- Backs the thin left wall of an oven cabinet where the door's two hinges are screwed on.
- In mm: x from the wall's outside, y back from the control column's face, z from the cabinet's underside.
- Wall: inner face x 1.2. Front sheet: inner face y −100.8. Floor and roof: inner faces z 2 and 653.8. Chamber insulation starts at x 29.
- Hinges centred at y −75, z 154 and 562: four M6 screws each, 22 wide by 52 high, reaching 8 mm beyond the wall's inner face.
- Hinge pins stand at y −109.
- The door weighs about 22 kg, its centre 346 mm from the pins. It must stay in line with its latch.
- A light cable crosses the wall at y −81, z 298, in a 12 mm grommet.
- One per oven, 500 a year.

A door of 22 kg pulls at one hinge and pushes at the other with 22 × 9.81 × 346 / 408 = 183 N. The pins stand 34 mm in front of the screws, so each hinge also twists its seat by 183 × 34 = 6,200 N·mm. Sheet of 1.2 mm would give way to that and let the door sag.

One bar therefore runs the full 651.8 mm from floor to roof and leads the twist into both. It is 48 × 10 mm. Over the 152 mm from the lower hinge to the floor it turns by 6,200 × 152 / (80,000 × 0.29 × 48 × 10³) = 0.00085 rad, which moves the pin 0.029 mm. At 3 mm thick it would be 34 times as much, about 1 mm.

Ten millimetres also holds the screws' 8 mm of thread in eight tapped M6 holes. A window of 30 × 260 mm between the hinges lets the light cable through.

I laser-cut it from S235, which welds readily to the cabinet, then drill and tap it. It is coated with the cabinet.

The model, in CadQuery:

```python
"""Cabinet hinge bar.

x runs to the back and y up from midway between the hinges, which is y -75, z 358 in the brief; z runs from the wall's inner face into the cabinet.
BASE_Z, TOP_Z and HINGE_Z count from the ground, 82 below the cabinet's underside.
"""

import cadquery as cq

CAB_H = 655
BASE_Z = 82
TOP_Z = BASE_Z + CAB_H
SKIN = 1.2
BASE_T = 2
LEAF_SCREWS = (22, 52)
HINGE_BAR_W, HINGE_BAR_T, HINGE_BAR_WINDOW = 48, 10, (30, 260)  # behind the hinges
HINGE_Z = (236, 644)
HINGE_MID = sum(HINGE_Z) / 2


def grid(width, height, centre=(0, 0)):
    """The four corners of a rectangle."""
    return [(centre[0] + a * width / 2, centre[1] + b * height / 2) for b in (-1, 1) for a in (-1, 1)]


HINGE_HOLES = [p for z in HINGE_Z for p in grid(*LEAF_SCREWS, (0, z - HINGE_MID))]
low = BASE_Z + BASE_T
high = TOP_Z - SKIN

window = cq.Workplane("XY").rect(*HINGE_BAR_WINDOW).extrude(HINGE_BAR_T).edges("|Z").fillet(HINGE_BAR_T)
holes = cq.Workplane("XY").pushPoints(HINGE_HOLES).circle(6 / 2).extrude(HINGE_BAR_T)

result = (
    cq.Workplane("XY")
    .moveTo(0, (low + high) / 2 - HINGE_MID)
    .rect(HINGE_BAR_W, high - low)
    .extrude(HINGE_BAR_T)
    .cut(window)
    .cut(holes)
)
```
